Dirt enters a pool robot's filter basket through a slot in its floor, and must not fall back when the pump stops.

Datum: the middle of the slot on the floor's upper face; x along the slot, z up.

- A collar round the slot, 179 x 34 mm outside and 175 x 30 mm inside, rises to z = 12.1.
- The hull's inlet pipe stands inside it with about 0.5 mm of gap, and ends at z = 12.4. While the pump runs, suction draws the basket down 0.4 mm, so that the pipe ends at z = 12.8. Its opening is at most 170 x 25 mm. No dirt may pass through that gap.
- Fixing holes: 4 mm, at x = ±96, through the 2.5 mm floor.
- Room: x within ±106 at the floor.
- Flow: up to 15 m³/h upward, with leaves and twigs.
- The basket is lifted off the pipe to empty it.
- Pool water to 35 °C; 30,000 a year.

A hinged flap would catch on twigs, so I use a soft duckbill that the flow spreads. EPDM stands pool water, and moulding makes sleeve, seal and fixings one piece.

The foot fits round the collar and is stretched over it by 0.2 to 0.3 mm a side. The walls, 1.25 mm thick at the foot and 1.1 mm on the slope, then close in toward a long slit, 50 mm above the floor. A slit formed by the mould's core would stay about 2.8 mm open at rest. That holds back leaves, but sand and grit up to that size can fall through, which the brief rules out. So the end is moulded shut, with a 1.25 mm web across it, and a blade then slits the web along its middle, over 170 mm. How far the slit opens at full flow, and how tightly it shuts again, has to be tested.

Inside, a 1.2 mm lip lies on the collar's top at z = 12.1. The pipe ends at 12.4, so it presses 0.3 mm into the lip, and 0.7 mm while the pump runs, and shuts the gap, yet lets go when the basket is lifted.

An ear at each end carries a stud with a 5.2 mm head, to be pulled through its 4 mm hole by hand. A cone alone would leave nothing to pull: it jams in the hole with its tip about 1 mm short of the floor's underside. So each stud has a tail 3 mm thick and 15 mm long, which is cut off once the head is through.

CAD program (FreeCAD, mm):

```python
"""Inlet sleeve. Opens under suction and keeps the dirt in afterward.
The brief's datum lies at y = 14, z = 45.9 here."""

from math import cos, radians, sin, tan

import FreeCAD as App
import Part
from FreeCAD import Vector

WALL = 2.5
WALL_DRAFT = 1
FAR = 600  # reach of a cutter that goes right through
INTAKE = (170, 25)
INTAKE_Y = 14
STUD = 4
TAIL = (3, 15)  # thickness and length of the tail that a stud is pulled by
DOOR_Z = 43.4
SPOUT, SPOUT_TOP, SLEEVE_STUD = WALL + 2, 58, 96  # the collar round the floor's slot


def oblong(x0, x1, y0, y1, r, z, inset=0):
    """A rounded rectangle at height z, moved inward by inset."""
    x0, x1, y0, y1 = x0 + inset, x1 - inset, y0 + inset, y1 - inset
    r = max(r - inset, 0.3)
    arcs = []
    for x, y, start in ((x0 + r, y0 + r, 180), (x1 - r, y0 + r, 270), (x1 - r, y1 - r, 0), (x0 + r, y1 - r, 90)):
        arcs.append([Vector(x + r * cos(radians(start + t)), y + r * sin(radians(start + t)), z) for t in (0, 45, 90)])
    edges = []
    for arc, following in zip(arcs, arcs[1:] + arcs[:1]):
        edges.append(Part.Arc(*arc).toShape())
        edges.append(Part.makeLine(arc[2], following[0]))
    return Part.Wire(edges)


def intake(foot, top):
    """The hull's intake, narrowing by the draft angle on the way up."""
    size = (-INTAKE[0] / 2, INTAKE[0] / 2, INTAKE_Y - INTAKE[1] / 2, INTAKE_Y + INTAKE[1] / 2, 2)
    return Part.makeLoft([oblong(*size, foot), oblong(*size, top, (top - foot) * tan(radians(WALL_DRAFT)))], True, True)


def stud():
    """A rubber stud that is pulled through the basket's floor by its tail, which is then cut off."""
    r, (thick, long) = STUD / 2, TAIL
    profile = [(0, 0.5), (r, 0.5), (r, -WALL - 0.05), (r + 0.6, -WALL - 0.05), (r + 0.6, -WALL - 0.8),
               (thick / 2, -WALL - 4), (thick / 2, -WALL - 4 - long), (0, -WALL - 4 - long)]
    face = Part.Face(Part.makePolygon([Vector(x, 0, z) for x, z in profile + profile[:1]]))
    return face.revolve(Vector(0, 0, 0), Vector(0, 0, 1), 360)


def sleeve_body(inset=0):
    grown = SPOUT + 1
    half, wide, foot = INTAKE[0] / 2 + grown, INTAKE[1] / 2 + grown, DOOR_Z + WALL
    rows = [(foot - inset, half, wide, grown + 2), (SPOUT_TOP + 2, half - 0.3, wide - 0.3, grown + 1.7), (90, half - 2, 3, 2.4), (96 - inset, half - 2.2, 2.6, 2)]
    return Part.makeLoft([oblong(-a, a, INTAKE_Y - b, INTAKE_Y + b, r, z, inset) for z, a, b, r in rows], True, True)


flange = Part.Face(oblong(-SLEEVE_STUD - 4.5, SLEEVE_STUD + 4.5, INTAKE_Y - 5, INTAKE_Y + 5, 4, DOOR_Z + WALL)).extrude(Vector(0, 0, 1.6))
studs = [stud().translated(Vector(x, INTAKE_Y, DOOR_Z + WALL)) for x in (SLEEVE_STUD, -SLEEVE_STUD)]
sleeve = sleeve_body().fuse(flange).removeSplitter()
sleeve = sleeve.multiFuse(studs).removeSplitter()
sleeve = sleeve.cut(sleeve_body(1.25))  # leaves a web across the end, which is slit along its middle after moulding, over 170

# A lip lies across the collar and the rim of the hull's intake, so that no dirt passes between them
lip = sleeve_body(0.6).common(Part.makeBox(2 * FAR, 2 * FAR, 1.2, Vector(-FAR, -FAR, SPOUT_TOP)))
lip = lip.cut(intake(SPOUT_TOP - 1, SPOUT_TOP + 2))

result = sleeve.fuse(lip).removeSplitter()
Part.show(result)
```
